The drive wheel of a driverless cart runs beside open circuit boards, and its tyre throws up grit and damp. This piece keeps them apart. Sizes count from the axle's centre and from the seat, a flat flange inboard of the wheel.

- Wheel: 125 mm across, between 20 and 60 mm outboard of the seat.
- Seat: 80 mm across. A bearing nose of 42 mm stands out of its middle. Four M5 screws on a 66 mm circle, at 45 degrees to the vertical, already clamp the flange; their heads may clamp this piece too.
- The wheel rocks with its seat. The opening in the cart's floor reaches 70 mm ahead of and behind the axle, and the rocking uses 2 mm of that.
- It may reach down to the floor plate's underside, 30.5 mm below the axle.
- Outboard, a ledge of the cart's shell runs across the floor's opening, 68.5 mm from the seat.
- It carries nothing. 400 a year.

Grit leaves the tyre forward, backward and upward, and the boards lie inboard. So the guard is a wall on the seat with three flanges, open below and outward, where the wheel comes off.

The flanges' inner faces lie 65 mm from the axle, 2.5 mm clear of the tyre. Their outer faces lie at 66.5 mm, which leaves 3.5 mm to the floor's opening, and 1.5 mm when the wheel rocks. At 66 mm deep they cover the tyre and 6 mm beyond, and end 2.5 mm short of the shell's ledge.

Without load, 1.5 mm aluminium is enough. I take 5052 because it bends without cracking and needs no coating here. It is laser cut and bent. The upper corners stay open by about 4 mm, which saves welding and lets a little dust through.

The wall has a 46 mm hole round the nose and four 5.5 mm holes, so the flange's own screws hold it and no fixings are added.

CAD program (FreeCAD, mm):

```python
"""Wheel guard. A hood that keeps what the tyre throws off the boards. Its wall lies on the seat, z = 0, under the flange's screws; z runs outward along the axle, and +x is up. The upper corners stay open."""

import math
import FreeCAD as App
import Part
from FreeCAD import Vector

SKIRT = 32  # lower edge above the floor
WHEEL_D = 125
AXLE_Z = WHEEL_D / 2
GUARD_T, GUARD_IN, GUARD_L, GUARD_HOLE = 1.5, 65, 66, 46  # wheel guard
GEAR_PCD = 66
CLEAR = {3: 3.4, 4: 4.5, 5: 5.5, 6: 6.6}  # clearance holes


def beside(points, t, normal):
    """The polyline that lies t to the left of points, seen with normal towards the eye."""
    lefts = [normal.cross((b - a).normalize()) for a, b in zip(points, points[1:])]
    mitres = [lefts[0], *((a + b) * (1 / (1 + a.dot(b))) for a, b in zip(lefts, lefts[1:])), lefts[-1]]
    return [p + m * t for p, m in zip(points, mitres)]


def rounded(before, corner, after, radius):
    """Start, middle and end of the arc that rounds a corner."""
    u, v = (before - corner).normalize(), (after - corner).normalize()
    half = u.getAngle(v) / 2
    reach = radius / math.tan(half)
    middle = (u + v).normalize() * (radius / math.sin(half) - radius)
    return corner + u * reach, corner + middle, corner + v * reach


def folded(points, t, r, normal):
    """Section of bent sheet: one face follows points, the other lies t to their left; r is the inner radius."""
    other = beside(points, t, normal)
    near, far = [(points[0],)], [(other[0],)]
    for k in range(1, len(points) - 1):
        left = (points[k] - points[k - 1]).cross(points[k + 1] - points[k]).dot(normal) > 0
        near.append(rounded(points[k - 1], points[k], points[k + 1], r + t * left))
        far.append(rounded(other[k + 1], other[k], other[k - 1], r + t * (not left)))
    near.append((points[-1],))
    far.append((other[-1],))

    path = near + far[::-1]
    edges = []
    for here, following in zip(path, path[1:] + path[:1]):
        if len(here) == 3:
            edges.append(Part.Arc(*here).toShape())
        edges.append(Part.LineSegment(here[-1], following[0]).toShape())
    return Part.Face(Part.Wire(edges))


out, flat, low = GUARD_IN + GUARD_T, GUARD_IN - 2 * GUARD_T, SKIRT - AXLE_Z

sides = folded(
    [Vector(low, -out, GUARD_L), Vector(low, -out, 0), Vector(low, out, 0), Vector(low, out, GUARD_L)],
    GUARD_T, GUARD_T, Vector(1, 0, 0),
).extrude(Vector(flat - low, 0, 0))
top = folded(
    [Vector(0, -flat, 0), Vector(out, -flat, 0), Vector(out, -flat, GUARD_L)],
    GUARD_T, GUARD_T, Vector(0, -1, 0),
).extrude(Vector(0, 2 * flat, 0))
guard = sides.fuse(top).removeSplitter()

holes = [Part.makeCylinder(GUARD_HOLE / 2, GUARD_T)]
for k in range(4):
    angle = math.radians(45 + 90 * k)
    centre = Vector(GEAR_PCD / 2 * math.cos(angle), GEAR_PCD / 2 * math.sin(angle), 0)
    holes.append(Part.makeCylinder(CLEAR[5] / 2, GUARD_T, centre))
guard = guard.cut(holes)

result = guard
Part.show(result)
```
